The right shin of a tracked toy robot needs a cover on the side that faces the other leg. It sits on a bracket with two 4.8 mm holes: a connector pin stands in the first, which is the datum, and the second lies 8 mm from it toward the guard's lower edge. On the same side, a strip 3.9 mm thick has to be carried by its 4.8 mm holes 24 and 32 mm up the shin. The leg leaves 51.5 mm up the shin from the datum. Pupils also pin other kit pieces to the guard's upper end and lower edge, on the 8 mm grid. It takes knocks and a child's grip in a classroom. Yearly need: 20,000.

A cover with many fixing points suits a moulded ABS shell. Its wall is 1.8 mm, and the skin falls from 16 mm high at the lower edge to the upper edge, where it runs tangent into tubular eyes. It ends 50.8 mm up the shin, inside the 51.5 allowed.

The datum eye is 7.9 mm long, and the skin is dished round it so that the pin's lip can spring out. A peg 8 mm below it enters the bracket's second hole and stops the guard turning. Two more pegs, at 24 and 32 mm, carry the strip. All pegs are 3.75 mm long, shorter than the 3.9 mm strip.

Holes along the shin and into the lower edge lie across the mould's pull, so two slides form them. The lower tube is open underneath, and the main core forms it without a third. The holes in the lower edge have no recess at their inner end, where the slide couldn't form one. A pin's lip stays squeezed in the bore there, and the pin holds by friction alone.

The kit's pin and grid place two of the pupils' pin holes. A kit pin reaches 7.9 mm into a piece, so at the upper end the slot for its lip lies from 42.2 to 43.5 mm up the shin at the top of the bore, and widens downward for draft. There it opens into the hole at 40 mm, and the bore runs on to it. With the slot at 45 mm, clear of that hole, the pin would strike the far wall after about 6.4 mm and stand out by 1.5 mm, so the next piece couldn't close up. That piece still sits 1.2 mm short of the grid: to meet it, the guard would have to end at 52 mm, and the leg leaves only 51.5. The eye at the lower tip lies 16 mm down the shin from the datum, two steps of the grid; at 13 mm it would be 3 mm off.

CAD program (CadQuery, mm):

```python
"""Shin guard A."""

import math
import cadquery as cq

PITCH = 8
BEAM = 7.9
HALF = BEAM / 2
HOLE = 4.8
RECESS_D, RECESS = 5.7, 0.6  # counterbore on a beam's main faces
SEAT_D, SEAT = 5.6, 0.55  # counterbore of all other pin holes
PEG_D, PEG_BORE, PEG_RIB = 4.7, 2.6, 0.4
PEG_LAND = 2.9
DRAFT = 1.0
FINE_DRAFT = 0.6
PRESS = 0.09
X, Y, Z = cq.Vector(1, 0, 0), cq.Vector(0, 1, 0), cq.Vector(0, 0, 1)


def facing(body, point, way):
    """The body with its origin at a hole's mouth or a peg's root and its z pointing that way."""
    return cq.Workplane(obj=body.val().moved(cq.Location(cq.Plane(origin=point, normal=way))))


def turned(profile):
    """A solid of revolution about z from (radius, z) corners."""
    return cq.Workplane("XZ").polyline(profile).close().revolve(360, (0, 0, 0), (0, 1, 0))


def post(x, y, root, tip, d, draft=FINE_DRAFT):
    """A round boss or core hole along z, d across at its tip and wider at its root."""
    wider = abs(tip - root) * math.tan(math.radians(draft))
    return turned([(0, root), (d / 2 + wider, root), (d / 2, tip), (0, tip)]).translate((x, y, 0))


def slab(x, y, root, tip, draft=FINE_DRAFT):
    """A rib, pad or pocket along z that spans the ranges x and y at its root and narrows toward its tip."""
    plane = cq.Plane((sum(x) / 2, sum(y) / 2, root), (1, 0, 0), (0, 0, math.copysign(1, tip - root)))
    return cq.Workplane(plane).rect(abs(x[1] - x[0]), abs(y[1] - y[0])).extrude(abs(tip - root), taper=draft)


def bar(start, way, d, length):
    """A plain cylinder from start along way."""
    return cq.Workplane(obj=cq.Solid.makeCylinder(d / 2, length, cq.Vector(*start), way))


def pin_hole(length=BEAM):
    """A pin hole along +z from its mouth, counterbored for the pin's collar and lip."""
    r, big = HOLE / 2, SEAT_D / 2
    return turned([(0, -0.1), (big, -0.1), (big, SEAT), (r, SEAT), (r, length), (0, length)])


def main_hole():
    """A pin hole along the mould's pull, centred on the origin, with draft."""
    r, big, h = HOLE / 2, RECESS_D / 2, HALF
    half = [(r + 0.035, h - RECESS), (big - 0.05, h - RECESS), (big + 0.01, h + 0.1), (0, h + 0.1)]
    return turned([*[(x, -z) for x, z in half[::-1]], (r, 0), *half])


def peg(length):
    """A peg along +z. It has draft and a lead-in, and grips with the ribs at its root."""
    r, rib = PEG_D / 2, (HOLE + PRESS) / 2
    tip = r - length * math.tan(math.radians(FINE_DRAFT))
    ribs = cq.Workplane("XY").polarArray(r, 0, 360, 4).rect(1, PEG_RIB).extrude(length)
    ribs = ribs.intersect(turned([(0, 0), (rib, 0), (rib, PEG_LAND - 0.2), (r - 0.1, PEG_LAND + 0.4), (0, PEG_LAND + 0.4)]))
    return turned([(0, 0), (r, 0), (tip, length - 0.4), (tip - 0.25, length), (0, length)]).union(ribs)


def add_cored_peg(body, x, y, root, length, floor):
    """Adds a peg along z whose core hole runs on into its foot, down to floor; length has the sign of its direction."""
    return (
        body.union(facing(peg(abs(length)), (x, y, root), Z * length))
        .cut(post(x, y, root + length, floor, PEG_BORE - 0.3, DRAFT))
    )


SEAM_DEPTH = 0.2
SHORT_PEG = 3.75  # two of them share one hole


def fine_lines(lines, width=0.4):
    """Upright blades for engraved seams. Each runs along y at its x, and jogs aside near both ends."""
    blades = cq.Workplane("XY", origin=(0, 0, -1))
    for middle, jog in lines:
        path = [(middle + jog, -21), (middle + jog, -17), (middle, -13), (middle, 13), (middle + jog, 17), (middle + jog, 21)]
        blades = blades.polyline([(x + width / 2, y) for x, y in path] + [(x - width / 2, y) for x, y in path[::-1]]).close()
    return blades.extrude(20)


TUBE_R, TUBE_Z, SHIN_WALL, SHIN_CREST = 3.9, 4, 1.8, (-18, 16)  # the skin leaves the tubular eyes at a tangent, and is highest at its lower edge
SHIN_TIP, SHIN_STEP, SHIN_END = -28, 5.4, 50.8
SHIN_HEMS = [(SHIN_TIP - 2, 1.6, 6), (SHIN_STEP, TUBE_R, TUBE_R)]  # below the step: along, the hem's place and the radius that turns into it
SHIN_POINT = [(-22.6, 6), (-23.4, -8), (SHIN_TIP, SHIN_CREST[0] + 0.2)]  # the hollow lower end
SHIN_RAIL, SHIN_NOTCHES = (24, 32, 40), (6, 42.85)  # the upper notch takes the lip of a pin that is pushed home from the end
SHIN_LOW_ROW, SHIN_LOW_Z, SHIN_TIP_EYE = -2 * PITCH, 11.6, -2 * PITCH
SHIN_SEAMS = ((-2.6, -1.7), (-11.2, 1.7))  # across the guard, and the jog at their ends


def shell_section(x, crest, hem, radius, inset=0.0, back=0.0):
    """The outline at x of a panel whose flat arc falls from its crest and turns into its hem at TUBE_Z, so far inside its skin; back carries the crest on."""
    (edge, top), small = crest, hem - radius
    large_r = ((small - edge) ** 2 + (top - TUBE_Z) ** 2 - radius ** 2) / (2 * (top - TUBE_Z - radius))
    turn = math.atan2(small - edge, TUBE_Z - top + large_r)  # from upright, where the flat arc meets the small one

    def on_arc(y, z, r, angle):
        return y + r * math.sin(angle), z + r * math.cos(angle)

    crest_line = [(edge - back, top - inset)] if back else []
    corners = [(hem - inset, TUBE_Z), (hem - inset + (0.1 if inset > 1 else -0.1), -1), (edge - back, -1), *crest_line, (edge, top - inset)]
    return (
        cq.Workplane("YZ", origin=(x, 0, 0))
        .polyline(corners)
        .threePointArc(on_arc(edge, top - large_r, large_r - inset, turn / 2), on_arc(small, TUBE_Z, radius - inset, turn))
        .threePointArc(on_arc(small, TUBE_Z, radius - inset, (turn + math.pi / 2) / 2), (hem - inset, TUBE_Z))
        .close()
        .val()
    )


def shin_body(inset, past=0.0):
    """The filled guard, so far inside its skin, and carried on past its ends and its lower edge."""
    rows = [*SHIN_HEMS, (SHIN_END + past, *SHIN_HEMS[-1][1:])]
    if past:
        rows = [(SHIN_HEMS[0][0] - past, *SHIN_HEMS[0][1:]), *rows]
    sections = [shell_section(x, SHIN_CREST, hem, radius, inset, past) for x, hem, radius in rows]
    return cq.Workplane(obj=cq.Solid.makeLoft(sections, True))


def shin_notch(x):
    """The slot behind a tubular eye, into which a pin's lip springs."""
    return slab((x - 1.1, x + 1.1), (-HALF - 1, 12), -0.2, TUBE_Z + HOLE / 2 + 0.3, draft=4)


def make_shin_guard():
    """A long shell. Along its upper edge stand a scalloped eye, two tubular eyes and a rail; under its lower edge a second rail, and an eye at the tip."""
    inside, hollow, (edge, top) = shin_body(SHIN_WALL / 2, 1), shin_body(SHIN_WALL, 1), SHIN_CREST
    (first, middle, last), low = SHIN_RAIL, SHIN_LOW_ROW
    seams = fine_lines([(-y, -jog) for y, jog in SHIN_SEAMS]).rotate((0, 0, 0), (0, 0, 1), -90).translate((middle - 1, 0, 0))
    guard = (
        shin_body(0)
        .cut(hollow)
        .cut(seams.cut(shin_body(SEAM_DEPTH, 1)))
        .cut(slab((SHIN_STEP, 60), (-HALF, 8), -2, TUBE_Z))
        .cut(slab((-40, 60), (-30, 8), -2, 0.05))
    )
    point = (
        cq.Workplane("XY", origin=(0, 0, TUBE_Z))
        .moveTo(*SHIN_POINT[0])
        .threePointArc(SHIN_POINT[1], SHIN_POINT[2])
        .lineTo(SHIN_TIP, edge - 2)
        .lineTo(SHIN_TIP - 6, edge - 2)
        .lineTo(SHIN_TIP - 6, SHIN_POINT[0][1])
        .close()
        .extrude(top, both=True, taper=-DRAFT)
    )
    guard = guard.cut(point)

    # The upper edge
    guard = (
        guard.union(bar((SHIN_NOTCHES[0], 0, TUBE_Z), X, 2 * TUBE_R, SHIN_END - SHIN_NOTCHES[0]))
        .union(slab((SHIN_NOTCHES[0], SHIN_END), (-TUBE_R - 0.2, 2.5), top, TUBE_Z).intersect(inside))
        .union(slab((first - HALF, SHIN_NOTCHES[1]), (-TUBE_R - 0.05, TUBE_R + 0.25), TUBE_Z + 0.6, 0.05))
    )
    for x in SHIN_NOTCHES:
        guard = guard.cut(shin_notch(x))
    guard = (
        guard.cut(facing(pin_hole(SHIN_END - SHIN_NOTCHES[1]), (SHIN_END, 0, TUBE_Z), X * -1))
        # the lower tube is open underneath
        .cut(bar((SHIN_NOTCHES[0], 0, TUBE_Z), X, HOLE, first - HALF - SHIN_NOTCHES[0]))
        .cut(slab((SHIN_NOTCHES[0], first - HALF + 0.1), (-HOLE / 2 - 0.1, HOLE / 2 + 0.1), -1, TUBE_Z + 0.3))
        .cut(pin_hole(0.6).translate((last, 0, 0.05)))
        .cut(post(last, 0, 0, 12, HOLE - 0.1).intersect(shin_body(SHIN_WALL - 0.3, 1)))
    )
    for x in (first, middle):
        guard = add_cored_peg(guard, x, 0, 0.05, -SHORT_PEG, 6.1)
    for x in (first, middle):
        guard = guard.cut(slab((x + 3.3, x + 4.7), (-2.6, 1.9), 0, 5.5))

    # The scalloped eye, and the peg that clocks the guard in its bracket
    for end in (0.05, BEAM + 0.05):
        guard = guard.union(post(0, 0, TUBE_Z, end, BEAM + 0.1))
    guard = (
        guard.union(turned([(0, TUBE_Z - 0.2), (HALF, TUBE_Z - 0.2), (5.2, 6.4), (5.4, top), (0, top)]).intersect(inside))
        .union(post(0, -PITCH, top, 0.05, 6.4).intersect(inside))
        .union(slab((-2.4, 2.4), (-6, -3), top, 0.05).intersect(inside))
        .cut(post(0, 0, top, BEAM + 0.05, BEAM + 0.4, 1.5))
        .cut(main_hole().translate((0, 0, TUBE_Z)))
    )
    guard = add_cored_peg(guard, 0, -PITCH, 0.05, -SHORT_PEG, 11)

    # The lower edge
    under = inside.union(slab((-40, 60), (edge - 4, edge + 0.5), 0, top - 0.3, draft=0))
    eye = (
        bar((SHIN_TIP_EYE, low - HALF, SHIN_LOW_Z), Y, 7.6, BEAM)
        .union(slab((SHIN_TIP_EYE - 4, SHIN_TIP_EYE + 4), (low - 5, low + 5), top, SHIN_LOW_Z, draft=DRAFT))
        .intersect(slab((SHIN_TIP_EYE - 6, SHIN_TIP_EYE + 6), (low - HALF + 0.01, low + HALF - 0.01), top, 7))
        .intersect(under)
    )
    guard = guard.union(slab((first - HALF, last + HALF), (low - HALF, low + HALF), top, top - BEAM).intersect(under)).union(eye)
    for x in (SHIN_TIP_EYE, first, last):
        guard = guard.cut(facing(pin_hole(), (x, low - HALF, SHIN_LOW_Z), Y))
    return guard.cut(main_hole().translate((middle, low, top - HALF)))


result = make_shin_guard()
```
